A full spray tank with its battery and pumps, 162 N in all, hangs between two 16 mm crossbars of a drone's landing gear, and one part on each side has to link bar and tank. The bar's underside is 31 mm above the tank's ledge and straight for 80 mm to either side of the middle; two M4 bolts come down through it 28.5 mm to either side of the middle, and the ledge has M4 sleeve nuts, screwed from above, 40 mm to either side. The tank's centre is 143.5 mm away to the side, and because the plastic shrinks, each nut may sit up to 1.5 mm off along the line to that centre; allow for a 3 g landing, and for 2,000 parts a year.

Each part carries half of 3 x 162 N, which is 243 N, across a 31 mm gap. I mill it from 6061-T6 as an 18 mm wide I-shape.

The foot is 92 mm long and 5 mm thick. Each screw pulls with 122 N, 18 mm outside the web, on a section modulus of 75 mm³: 29 MPa. The foot's holes are slots with 3 mm of travel, pointed at the tank's centre, so they follow the shrinkage and still locate the tank across it.

The top is 8 mm thick and tapped M4 for the bar's bolts. It ends 33 mm from the middle, so the ledge screws and their washers at 40 mm stay open from above while the part is fitted to the tank on the bench. The bar goes on afterwards.

The web has 4.2 mm fillets and three cross holes, 8, 12 and 8 mm.

CAD program (FreeCAD, mm):

```python
"""Tank hanger."""

import math
import FreeCAD as App
import Part
from FreeCAD import Vector

CLEAR = {3: 3.4, 4: 4.5}
X = Vector(1, 0, 0)
Z = Vector(0, 0, 1)
LEG_R = 203
BAR_D = 16
BAR_Z = 400
HANGER_W, HANGER_FLANGE, HANGER_TOP_HALF, HANGER_WEB_HALF, HANGER_FOOT_HALF, HANGER_BOLT_Y, HANGER_FEET = 18, 5, 33, 22, 46, 28.5, (-40, 40)
HANGER_HEAD, HANGER_EYES = 8, ((-14, 8), (0, 12), (14, 8))
LEDGE_TOP = 361
SHRINK_SLOT = 3  # what is bolted to the tank has slots of this travel, which point the way that the moulding shrinks
LEG_XY = LEG_R / math.sqrt(2)
HANGER_H = BAR_Z - BAR_D / 2 - LEDGE_TOP


def both_sides(half):
    """A right half, from bottom to top, and its mirror image."""
    return [*half, *((-y, z) for y, z in reversed(half))]


def shrink_slots(points, centre, thickness):
    """Slots for M4 screws into the tank, each on the line to the tank's centre."""
    a, r = SHRINK_SLOT / 2, CLEAR[4] / 2
    slots = []
    for x, y in points:
        edges = [
            Part.LineSegment(Vector(-a, -r, 0), Vector(a, -r, 0)).toShape(),
            Part.Arc(Vector(a, -r, 0), Vector(a + r, 0, 0), Vector(a, r, 0)).toShape(),
            Part.LineSegment(Vector(a, r, 0), Vector(-a, r, 0)).toShape(),
            Part.Arc(Vector(-a, r, 0), Vector(-a - r, 0, 0), Vector(-a, -r, 0)).toShape(),
        ]
        slot = Part.Face(Part.Wire(edges)).extrude(Z * thickness)
        slot.rotate(Vector(0, 0, 0), Z, math.degrees(math.atan2(y - centre[1], x - centre[0])))
        slot.translate(Vector(x, y, 0))
        slots.append(slot)
    return slots


under = HANGER_H - HANGER_HEAD
half = [(HANGER_FOOT_HALF, 0), (HANGER_FOOT_HALF, HANGER_FLANGE), (HANGER_WEB_HALF, HANGER_FLANGE), (HANGER_WEB_HALF, under), (HANGER_TOP_HALF, under), (HANGER_TOP_HALF, HANGER_H)]
points = [Vector(-HANGER_W / 2, y, z) for y, z in both_sides(half)]
hanger = Part.Face(Part.makePolygon([*points, points[0]])).extrude(X * HANGER_W)

# the corners between the web and the flanges
corners = [e for e in hanger.Edges if abs(e.CenterOfMass.x) < 0.01 and abs(abs(e.CenterOfMass.y) - HANGER_WEB_HALF) < 0.01]
hanger = hanger.makeFillet(4.2, corners)

cuts = [Part.makeCylinder(d / 2, 2 * HANGER_W, Vector(-HANGER_W, y, HANGER_H / 2), X) for y, d in HANGER_EYES]
cuts += shrink_slots([(0, y) for y in HANGER_FEET], (-LEG_XY, 0), HANGER_FLANGE)
for s in (1, -1):
    cuts.append(Part.makeCylinder(4 / 2, HANGER_HEAD, Vector(0, s * HANGER_BOLT_Y, HANGER_H), -Z))

result = hanger.cut(cuts)
Part.show(result)
```
